The transformer's ratio, class, burden and voltage have to stay readable for its whole life in a switchboard. They go on the front of the case, in a moulded recess 41 mm wide, 12 mm high and 0.6 mm deep with a flat floor. The case is light grey PC-ABS. Hands, cable ends and a wiping cloth will pass over the face, and the air may reach 50 °C. An operator places the part by hand at the end of the line, at 100,000 a year, and it must not ride up on the recess's edges.

Printed polyester film stands wiping and 50 °C, and a self-adhesive back needs no other fixing. I take silver film 0.1 mm thick, which lies 0.5 mm below the case's face, so passing cables do not catch its edge.

It measures 40.2 x 11.2 mm. That leaves 0.4 mm all round, enough for placing by hand without riding up on the recess's sides. The corners have a 1.5 mm radius, since square ones are the first to lift. The outline is a single closed cut on a steel-rule die.

CAD program (FreeCAD, mm):

```python
"""Rating label."""

import FreeCAD as App
import Part
from FreeCAD import Vector

LABEL_FIELD = (41, 12)
LABEL_T, LABEL_R, LABEL_MARGIN = 0.1, 1.5, 0.4

length, width = (size - 2 * LABEL_MARGIN for size in LABEL_FIELD)

label = Part.makeBox(length, width, LABEL_T, Vector(-length / 2, -width / 2, 0))
corners = [e for e in label.Edges if abs(e.BoundBox.ZLength - LABEL_T) < 1e-3]
label = label.makeFillet(LABEL_R, corners)

result = label
Part.show(result)
```
